We need a support behind a sloping control panel, holding the screen from behind and carrying a small key board. Fingers press with up to 5 N.

The datum is the middle of the panel's face, which rises to the rear at 39°. Measured in that plane (u right, v up the slope, n outwards), the screen is 105.5 x 67, centred at u −18, v −1.4, with its back at n −9. A foam cushion, 5.5 thick when free, goes behind it and should be squeezed by about a third. The key board's underside is at n −10 with its shims, on M3 points at (48,0), (72,−11) and (72,11).

The cover offers four upright bosses for 2.2 mm tapping screws, with level ends facing down. From the same datum, horizontally and vertically, they are at x ±55: two 30.7 forward and 35.0 down, two 50.3 back and 4.7 up. Indoor use, 2,000 a year.

The bosses end level while the panel slopes, so the part is a sloping plate with a level flange at each end. One strip of 1.2 mm galvanised sheet does that with two 39° bends. Laser and brake need no tool of their own at 2,000 a year.

The plate's upper face lies at n −12.8. That leaves 3.8 mm behind the screen, which squeezes the 5.5 mm cushion by 31%. The strip is 160 mm wide, enough to reach from the screen to the key board's outer screws.

The flanges are 13 and 29 mm long, as the bosses' places require. Their 2.8 mm holes give the 2.2 mm screws some room, and the nearest is centred 8 mm from its bend, so bending doesn't distort it. Three 4.2 mm holes take self-clinching M3 standoffs, 4 mm long, whose ends come to n −10. Inside bend radius is 1.5 mm.

The part in build123d (millimetres):

```python
"""Display bracket, placed as in the instrument: the middle of the panel's face is at (0, -113, 115.3), X is to the right, Y to the rear and Z up."""

import math
from build123d import *

PANEL_TILT = 39
SIN, COS = math.sin(math.radians(PANEL_TILT)), math.cos(math.radians(PANEL_TILT))
PANEL = Plane((0, -113, 115.3), x_dir=(1, 0, 0), z_dir=(0, -SIN, COS))
KEY_X = 60
BRACKET_W, BRACKET_T, BRACKET_R, BRACKET_N = 160, 1.2, 1.5, -13.4  # BRACKET_N: its middle under the panel
BRACKET_LOW, BRACKET_HIGH, BRACKET_FLANGES, BRACKET_SCREW, BRACKET_HOLE, STANDOFF_D = -40, 23, (13, 29), (55, 5), 2.8, 4.2
KEY_POSTS = [(-12, 0), (12, -11), (12, 11)]


def on_panel(u, v, n=0):
    return PANEL.from_local_coords((u, v, n))


BRACKET_KNEES = on_panel(0, BRACKET_LOW, BRACKET_N), on_panel(0, BRACKET_HIGH, BRACKET_N)
BRACKET_SCREWS = [(x, knee.Y + way * (flange - BRACKET_SCREW[1]), knee.Z) for knee, flange, way in zip(BRACKET_KNEES, BRACKET_FLANGES, (-1, 1)) for x in (-BRACKET_SCREW[0], BRACKET_SCREW[0])]

low, high = [Vector(k.Y, k.Z) for k in BRACKET_KNEES]
with BuildPart() as bracket:
    with BuildSketch(Plane.YZ):
        with BuildLine():
            FilletPolyline(low - Vector(BRACKET_FLANGES[0], 0), low, high, high + Vector(BRACKET_FLANGES[1], 0), radius=BRACKET_R + BRACKET_T / 2)
        trace(line_width=BRACKET_T)
    extrude(amount=BRACKET_W / 2, both=True)
    with Locations(*BRACKET_SCREWS):
        Cylinder(BRACKET_HOLE / 2, 4, mode=Mode.SUBTRACT)
    with Locations(*[PANEL.location * Pos(KEY_X + u, v, BRACKET_N) for u, v in KEY_POSTS]):
        Cylinder(STANDOFF_D / 2, 4, mode=Mode.SUBTRACT)

result = bracket.part
```
